A vane pump's first chamber needs a front wall that also carries the rotor. We build 1,000 pumps a year, one wall in each.

Datum: chamber centre on the wall's rear face; z forward, angles anticlockwise from the right.

- Chamber ring behind: grey iron, 46 mm bore, 80 mm outside, with its own O-ring.
- Rotor axis at x = −4. Its 19.96 mm journal reaches z = 7, turns at 1,400 rpm and loads the bearing with 38 N.
- Cover ahead at z = 10.3. Its 2.5 mm O-rings sit in 1.65 mm grooves and must be squeezed 15 to 28% round both passages.
- Passages: gas 8 mm at radius 30.5, 139°; air 3 mm at radius 26.25, 80°.
- Three M5 cap screws at radius 35, at 55°, 175° and 295°, seated at z = 4.5.
- Two 5 mm dowels at radius 35, at 105° and 340°, slipping.
- An oil bath surrounds it, up to 90 °C. The bearing's oil must be metered.

The wall meets an iron ring metal to metal, where the ring's O-ring seals, and doubles as a bearing. Cast iron suits both: it grows with the ring as it warms, and it runs well against a steel journal. The disc is turned from bar, 80 mm across, then milled, drilled and ground on both faces.

At 10 mm thick it leaves 0.3 mm to the cover. The O-rings then stand 1.95 mm high, a squeeze of 22%.

The bearing is a blind 20 mm bore, 7.5 mm deep, so the front face stays closed over it. With 6 mm of contact, 38 N / (20 × 6) = 0.3 MPa. A pocket 30 mm wide and 0.5 mm deep leaves room for a fillet at the rotor's shoulder.

Oil rises from the bath through a 3 mm drilling that narrows to 1 mm before the bearing. The journal's 0.04 mm play meters it onward. Slots open to the rim sink the screw heads 5.5 mm, below the face.

The model, in OpenSCAD:

```openscad
// Front plate.

$fn = 96;
eps = 0.01;

function polar(r, angle) = [r * cos(angle), r * sin(angle)];

CLEAR = 5.5;  // for M5
SPOT_D = 10;
INLET_BORE = 8;
DISC_D = 80;
OFFSET = 4;
END_T = 10;
JOURNAL_D = 20;
STUB_L = 7;
POCKET_D = 30;  // oil pocket at the bearing's mouth: it clears the shoulder's fillet and eases a cold start
POCKET_DEPTH = 0.5;
TIE_R = 35;
TIE_ANGLES = [55, 175, 295];
TIE_SINK = 5.5;
TIES = [for (a = TIE_ANGLES) polar(TIE_R, a)];
DOWELS = [for (a = [105, 340]) polar(TIE_R, a)];
DOWEL_D = 5;
DOWEL_SLIP = DOWEL_D + 0.03;
INLET_R = 30.5;
INLET_ANGLE = 139;
CHANNEL_R = 26.25;
AIR_ANGLE = 80;
AIR_D = 3;
OIL_D = 3;
WEEP_D = 1;  // narrow end of the oil hole, at the bearing, whose play meters the oil to the chamber
WEEP_L = 4;

ROTOR_AXIS = [[-OFFSET, 0]];
FRONT_BEARING = STUB_L + 0.5;
OIL_WAY_L = (DISC_D - JOURNAL_D) / 2 + 1;
FRONT_OIL = [-OFFSET, -DISC_D / 2, 4];

// Cylinders that go up from the bottom face, to be cut away.
module holes(places, d, depth) {
    for (p = places)
        translate([p.x, p.y, -eps])
            cylinder(d = d, h = depth + eps);
}

// The plain disc: outside, screw holes and dowel holes.
module disc(thickness, dowel_hole) {
    difference() {
        cylinder(d = DISC_D, h = thickness, $fn = 240);
        holes(TIES, CLEAR, thickness + eps);
        holes(DOWELS, dowel_hole, thickness + eps);
    }
}

// From the bath up to the bearing.
module oil_way(mouth) {
    step = WEEP_L - OIL_WAY_L;
    translate(mouth)
        rotate([90, 0, 0])
            rotate_extrude()
                polygon([
                    [0, 0],
                    [0, -OIL_WAY_L],
                    [WEEP_D / 2, -OIL_WAY_L],
                    [WEEP_D / 2, step - 0.6],
                    [OIL_D / 2, step],
                    [OIL_D / 2, 0]
                ]);
}

difference() {
    disc(END_T, DOWEL_SLIP);
    holes(ROTOR_AXIS, JOURNAL_D, FRONT_BEARING);
    holes(ROTOR_AXIS, POCKET_D, POCKET_DEPTH);
    oil_way(FRONT_OIL);
    holes([polar(INLET_R, INLET_ANGLE)], INLET_BORE, END_T + eps);
    holes([polar(CHANNEL_R, AIR_ANGLE)], AIR_D, END_T + eps);

    // room for the screw heads
    translate([0, 0, END_T - TIE_SINK])
        linear_extrude(TIE_SINK + eps)
            for (a = TIE_ANGLES)
                rotate(a)
                    hull()
                        for (r = [TIE_R, TIE_R + 10])
                            translate([r, 0])
                                circle(d = SPOT_D);
}
```
